Background: on each pedal of a motorised leg cycle, a shoe stands in an open-backed tray. This piece closes the back and anchors the instep strap's two links.

Datum: pedal axis; x toward the heel, heights above the tray's flat top.

- Shoe: up to 300 mm long and 90 mm wide at the heel. The tray's toe wall is at x = -124.
- Tray: 4 mm thick, 76 mm wide under the heel with a rounded end at x = 166. It has 4.5 mm holes at x = 104, 30 mm either side of the middle.
- Tray ears: inner faces 65 mm from the middle, each with a 5.5 mm hole at x = 124, height 9, for an M5 screw from outside.
- Strap links: 12.5 mm eyes, 14 mm long, turn about the ear holes inside the ears.
- A calf support's legs pass 56.5 to 60.5 mm from the middle, above and ahead of the eyes.
- Each link pulls with up to 280 N.
- Skin, sweat and shoe dirt. Forty a year.

A rounded bowl that also carries two pins would need several parts in sheet metal. In sintered PA12 it is one piece, with no mould to pay for at 40 a year.

The bowl is 101.2 mm wide outside with 3.5 mm walls, so the shoe has 94.2 mm inside. Its inner back lies at x = 181, which gives 305 mm from the toe wall. The rim is highest at the back, 54 mm above the tray, and falls toward the front, where the foot steps in and the calf support passes. Square edges can chafe skin, so both are rounded to 1.5 mm, which leaves 0.5 mm of the wall flat between them. At the front the rim stands 12 mm above the tray: at 9 mm it would meet the bowl's 9 mm bottom radius, with no upright wall for the outer rounding. The rim's two front ends are sanded round by hand.

The 3 mm floor lies on the tray, with two countersunk M4 holes so that no head touches the shoe.

From each side a 12 mm pin reaches 14.4 mm out to the tray's ear. It fills the link's eye and has a hole for an M5 threaded insert. The ear screw thus supports the pin's outer end. With 280 N at mid-span, the hollow section sees 280 x 14.4 / 4 / 159 = about 6 MPa.

The links' 14 mm eyes thus have 0.4 mm of end play. On a bowl 102 mm wide, pin and eye would both be 14 mm long, and an eye sintered slightly long would be pinched by the ear screw.

The model, in build123d:

```python
"""Heel cup. Here z counts from the pedal axis: the tray's flat top lies at z = 19."""

from build123d import *

SIDES = (-1, 1)
DOWN = (Align.CENTER, Align.CENTER, Align.MAX)
CLEAR = {3: 3.4, 4: 4.5, 5: 5.5, 6: 6.6}  # ISO 273 clearance holes
SINK = 2.25  # countersink over screw diameter, for ISO 10642
BODY_TOP = 15
SHELL_W = 138
SHELL_WALL = 4
SHELL_TOE = -128
FLOOR_T = 4
EAR = (124, 28)
SOLE = BODY_TOP + FLOOR_T
SHOE_ROOM = 305  # from the toe wall to the back of the heel cup, for the 300 mm shoe
HEEL_W, HEEL_WALL, HEEL_FRONT, HEEL_LOW, HEEL_HIGH, HEEL_FLOOR = 101.2, 3.5, 94, 39, 74, 3
RIM_R = 1.5  # on both edges of the rim, for skin
HEEL_BACK = SHELL_TOE + SHELL_WALL + SHOE_ROOM + HEEL_WALL
HEEL_HOLES, TRUNNION_D, INSERT_HOLE = [(104, -30), (104, 30)], 12, (6, 9)
EAR_INSIDE = SHELL_W / 2 - SHELL_WALL
ANCHOR_BOSS = EAR_INSIDE - HEEL_W / 2  # 0.4 longer than the links' eyes, so that they turn


def facing(side, y, x=0, z=0):
    """A place y from the middle plane, whose z points outward on that side."""
    return Pos(x, side * y, z) * Rot(-90 * side, 0, 0)


centre = HEEL_BACK - HEEL_W / 2

def bowl(inset, floor):
    with BuildPart() as form:
        with BuildSketch(Plane.XY.offset(SOLE + floor)):
            with Locations((centre - HEEL_W / 2, 0)):
                SlotCenterToCenter(HEEL_W, HEEL_W - 2 * inset)
        extrude(amount=HEEL_HIGH)
        fillet(form.edges().group_by(Axis.Z)[0], 9 - inset)
    return form.part

outer, inner = bowl(0, 0), bowl(HEEL_WALL, HEEL_FLOOR)
with BuildPart() as cup:
    add(outer)
    with Locations(*[facing(side, HEEL_W / 2, *EAR) for side in SIDES]):
        Cylinder(TRUNNION_D / 2 + 1, 10, align=DOWN)
    add(inner, mode=Mode.SUBTRACT)
    with BuildSketch(Plane.XZ.offset(-HEEL_W)):
        with BuildLine():
            Spline((HEEL_FRONT, HEEL_LOW - 8), (centre, HEEL_LOW + 6), (HEEL_BACK - 18, HEEL_HIGH - 8), (HEEL_BACK + 1, HEEL_HIGH))
            Polyline((HEEL_BACK + 1, HEEL_HIGH), (HEEL_BACK + 1, 0), (HEEL_FRONT, 0), (HEEL_FRONT, HEEL_LOW - 8))
        make_face()
    extrude(amount=2 * HEEL_W, mode=Mode.INTERSECT)  # in one go, so that the rim is a single face
    fillet([e for e in cup.faces().filter_by(GeomType.EXTRUSION).edges() if e.center().X > HEEL_FRONT + 1], RIM_R)
    for side in SIDES:
        with Locations(facing(side, EAR_INSIDE, *EAR)):  # pins for the strap links, with holes for M5 heat-set inserts
            Cylinder(TRUNNION_D / 2, ANCHOR_BOSS, align=DOWN)
            Cylinder(INSERT_HOLE[0] / 2, INSERT_HOLE[1], align=DOWN, mode=Mode.SUBTRACT)
    with Locations(*[(x, y, SOLE + HEEL_FLOOR) for x, y in HEEL_HOLES]):
        CounterSinkHole(CLEAR[4] / 2, SINK * 4 / 2, HEEL_FLOOR, 90)

result = cup.part
```
